Needed: the beam that carries a wire feeder on top of a welding robot's elbow.

Datum: x forward from the elbow's axis, y from the middle, heights from the elbow's lid.
- Below: four M8 threads under the lid, at x = −88 and 128, y = ±26. The lid's own screw heads begin at y = ±52.
- Above, at height 50: a steel feeder stand is welded on, its feet from x = −66 to 90 and y = 6 to 40 on both sides.
- Behind: a cable stay is screwed on at the same height with two M6, at x = −118, y = ±30.
- Two control cables, 8 and 6 mm thick, come down at x = 116, y = −4 and must leave at the back, out of the spatter.
- Load: 180 N from any side, 180 mm above the lid.
- 400 a year.

A stock box tube, 100 × 50 × 3.2 mm, answers most of this at once. It gives the 50 mm height, stays 2 mm inside the lid's screw heads, and is itself the duct for the two cables. A folded channel would need a cover for that. S235 welds to the stand without trouble.

The tube is sawn 315 mm long, from x = −138 to 177, so it reaches past the stay's screws at the back. Its open rear end lets the cables out. They enter by a 24 mm hole in the top, sized for a grommet.

Four 9 mm holes in the lower wall take the M8 screws. Above each, a 16 mm hole lets the 13 mm head and the key through. From the side, the load pulls with 180 × 180 / 52 = 620 N on two screws, which is little for M8.

The stay's M6 threads are cut straight into the 3.2 mm wall. That is three turns, enough for hanging cables but not for hard tightening.

CAD program (CadQuery, mm):

```python
"""Feeder rail. Here z counts from the elbow's axis, so the top of the lid, the brief's zero, lies at z = 216."""

import cadquery as cq

CLEARANCE = {3: 3.4, 4: 4.5, 5: 5.5, 6: 6.6, 8: 9, 10: 11, 16: 18}


def grid(us, vs):
    return [(u, v) for u in us for v in vs]


PLATE = 3
ELBOW_TOP = 213
RAIL_TAPS = grid((-88, 128), (-26, 26))
RAIL_X, RAIL_WIDTH, RAIL_HEIGHT, RAIL_WALL = (-138, 177), 100, 50, 3.2
RAIL_BOTTOM = ELBOW_TOP + PLATE
RAIL_TOP = RAIL_BOTTOM + RAIL_HEIGHT
STAY_TAPS = grid((-118,), (-30, 30))

# The grommet is slit, and goes in after the leads, whose plugs pass the bare hole.
RAIL_GROMMET = (116, -4)
RAIL_GROMMET_HOLE = 24
RAIL_CORNER = 2 * RAIL_WALL

section = cq.Workplane("YZ", origin=(RAIL_X[0], 0, RAIL_BOTTOM + RAIL_HEIGHT / 2))
bore = (
    section.rect(RAIL_WIDTH - 2 * RAIL_WALL, RAIL_HEIGHT - 2 * RAIL_WALL)
    .extrude(RAIL_X[1] - RAIL_X[0])
    .edges("|X")
    .fillet(RAIL_CORNER - RAIL_WALL)
)
rail = (
    section.rect(RAIL_WIDTH, RAIL_HEIGHT)
    .extrude(RAIL_X[1] - RAIL_X[0])
    .edges("|X")
    .fillet(RAIL_CORNER)
    .cut(bore)
)

bottom = cq.Workplane("XY", origin=(0, 0, RAIL_BOTTOM))
top = cq.Workplane("XY", origin=(0, 0, RAIL_TOP))
rail = rail.copyWorkplane(bottom).pushPoints(RAIL_TAPS).circle(CLEARANCE[8] / 2).cutBlind(RAIL_WALL)
rail = rail.copyWorkplane(top).pushPoints(RAIL_TAPS).circle(16 / 2).cutBlind(-RAIL_WALL)
rail = rail.copyWorkplane(top).pushPoints(STAY_TAPS).circle(6 / 2).cutBlind(-RAIL_WALL)
rail = rail.copyWorkplane(top).pushPoints([RAIL_GROMMET]).circle(RAIL_GROMMET_HOLE / 2).cutBlind(-RAIL_WALL)

result = rail
```
